Rain runs down a frame post and through the deck that roofs our electronics. I need something to close that gap.

The post is 20 mm square, with its outward corner rounded and a 1 mm radius on the other three. Its two inward faces each have a T-slot along the middle: 6 mm wide at the mouth for 2 mm, then 12 mm wide, tapering back to 6 mm at a depth of 6 mm. The 3 mm deck has a square notch for the post, 0.5 mm clear on the two inward sides and open to the outside. The deck's edges lie 2 mm inside the post's outward faces.

Water comes down both the gap and the slots. There is no load. The part is fitted from above after the deck is screwed down, and nothing may project past the deck's edge. Two per robot, 20 a year.

Only the two inward sides need closing, so the collar is an L that lies on the deck against the post. Each leg is cut 6.5 mm wide, and is 6 mm once it is squeezed against the post. It bridges the 0.5 mm gap and keeps 5.5 mm on the deck for glue. The legs stop 2 mm short of the post's outward faces, level with the deck's edge.

The slots are the harder leak, since water can run down inside the profile past any plain collar. Each leg therefore has a tongue in the shape of the slot, but 0.5 mm larger all round, which fills it to its full depth of 6 mm.

The L slides down the post from above with its tongues in the slots, and foam 4 mm thick is soft enough to be squeezed into them. Cut to the exact size of post and slots it wouldn't be squeezed, and it would leak: the laser's kerf takes off a little more, and the L's sharp inner corner would stand 0.4 mm off the post's 1 mm radius. So every edge that faces the post, the tongues' included, lies 0.5 mm into the metal, which makes the tongues 7 mm wide at the mouth and 13 mm behind it and closes the corner too. The foam must be closed-cell. It is laser-cut: the tongue's undercut outline is small, and at 20 a year a cutting die wouldn't pay.

The part in build123d (millimetres):

```python
"""Post collar. Closes the sensor deck's notch and the slots of a long post against the rain."""

from build123d import *

CUT = Mode.SUBTRACT


def mirrored(half):
    """A whole outline from its half at +x."""
    return half + [(-p[0], *p[1:]) for p in reversed(half) if p[0]]


SPONGE = 4
PROFILE = 20
SQUEEZE = 0.5  # the foam is cut this far into the metal, all along the post and its slots
TONGUE = mirrored([(3.5, 10), (3.5, 8.5), (6.5, 8.5), (6.5, 6.8), (3.2, 3.5)])  # the slot, grown by the squeeze
PANEL_SEAT = 2
COLLAR = 6


def outline(points, plane=Plane.XY):
    """A face through (x, y) or (x, y, corner radius) points."""
    with BuildSketch(plane) as sketch:
        Polygon(*[p[:2] for p in points], align=None)
        for x, y, radius in (p for p in points if len(p) == 3):
            fillet(sketch.vertices().sort_by_distance((x, y, 0))[0], radius)
    return sketch.sketch


def slab(length, width, z0, z1, radius=0, at=(0, 0), plane=Plane.XY, mode=Mode.ADD):
    """A rectangle with round corners, extruded from z0 to z1."""
    corners = [(at[0] + i * length / 2, at[1] + j * width / 2, radius)[: 3 if radius else 2] for i, j in ((1, 1), (-1, 1), (-1, -1), (1, -1))]
    extrude(outline(corners, plane.offset(z0)), z1 - z0, dir=plane.z_dir, mode=mode)


with BuildPart() as collar:
    slab(PROFILE + COLLAR - PANEL_SEAT, PROFILE + COLLAR - PANEL_SEAT, 0, SPONGE, 1, (-(COLLAR + PANEL_SEAT) / 2,) * 2)
    with BuildSketch():
        Rectangle(PROFILE - 2 * SQUEEZE, PROFILE - 2 * SQUEEZE)
        for turn in (90, 180):
            Polygon(*TONGUE, align=None, rotation=turn, mode=CUT)
    extrude(amount=SPONGE, mode=CUT)

result = collar.part
```
